Wanted: a raised sun for the right wing of a story toy, 30,000 a year. It is the brightest spot on the wing, and a child should find it by touch.

From the sun's centre on the wing's front face, a circle of 10 mm radius is free. The wall there is 1.8 mm of ABS. You may go through it and sink up to 0.4 mm into it. The space behind is 3.7 mm deep and empty within 8 mm of the centre. It is open on the bench but shut for good later, so whatever holds the sun can't be tightened again.

The piece must stand a 67 N pull in any direction, including at its edge, and must not give a fingernail a start. Indoor use.

An edge pull tries to tip a disc off, so its fixings should stand apart and work the same from every side. Three pegs on a 4.5 mm radius do that; two would leave one weak direction.

The sun is a plain disc 15 mm across, which leaves 2.5 mm of free wing round it. It rises 2.0 mm and has an edge rounded to 0.8 mm, so it is easy to feel and hard to grip. Its lowest 0.4 mm sits in the wing, which hides the joint from nails.

It is injection moulded in yellow ABS, so the colour can't wear off. The 2.4 mm pegs go through the remaining 1.4 mm of wall and are melted into 4 mm heads. These can't loosen as a screw might, and at 1.3 mm high they fit the space behind. Shared by three pegs, 67 N is 5 MPa. Pulled at the sun's edge, the nearest peg takes up to about 97 N, or 21 MPa.

The part in CadQuery (millimetres):

```python
"""Large sun. z = 0 is the floor of its 0.4 mm seat, so the wing's front face lies at z = 0.4.
It is drawn with its pegs melted over; make_large_sun(staked=False) gives it as moulded."""

from math import cos, pi, radians, sin, tan
import cadquery as cq

DRAFT = 0.6  # pegs, in degrees
WING_WALL = 1.8
ORNAMENT, ORNAMENT_EDGE = 2, 0.8
SEAT = 0.4
PEG_D = 2.4
PEG_HEAD = (4, 1.3)
PEGS = [(4.5 * sin(k * 2 * pi / 3), 4.5 * cos(k * 2 * pi / 3)) for k in range(3)]
LARGE_SUN = 15


def slope(angle):
    return tan(radians(angle))


def make_large_sun(staked=True):
    """A raised shape on pegs, whose ends are melted over inside the wing; before that they are longer by as much as the heads hold."""
    (head_d, head_high), wall = PEG_HEAD, WING_WALL - SEAT
    piece = (
        cq.Workplane("XY")
        .circle(LARGE_SUN / 2)
        .extrude(SEAT + ORNAMENT)
        .faces(">Z")
        .edges()
        .fillet(ORNAMENT_EDGE)
    )

    long = wall + (0 if staked else head_high * (head_d / PEG_D) ** 2)
    peg = cq.Solid.makeCone(PEG_D / 2, PEG_D / 2 + long * slope(DRAFT), long, cq.Vector(0, 0, -long))
    piece = piece.union(cq.Workplane("XY").pushPoints(PEGS).eachpoint(lambda loc: peg.moved(loc), True))

    if staked:
        heads = (
            cq.Workplane("XY")
            .workplane(offset=-wall - head_high)
            .pushPoints(PEGS)
            .circle(head_d / 2)
            .extrude(head_high)
        )
        piece = piece.union(heads)
    return piece


result = make_large_sun()
```
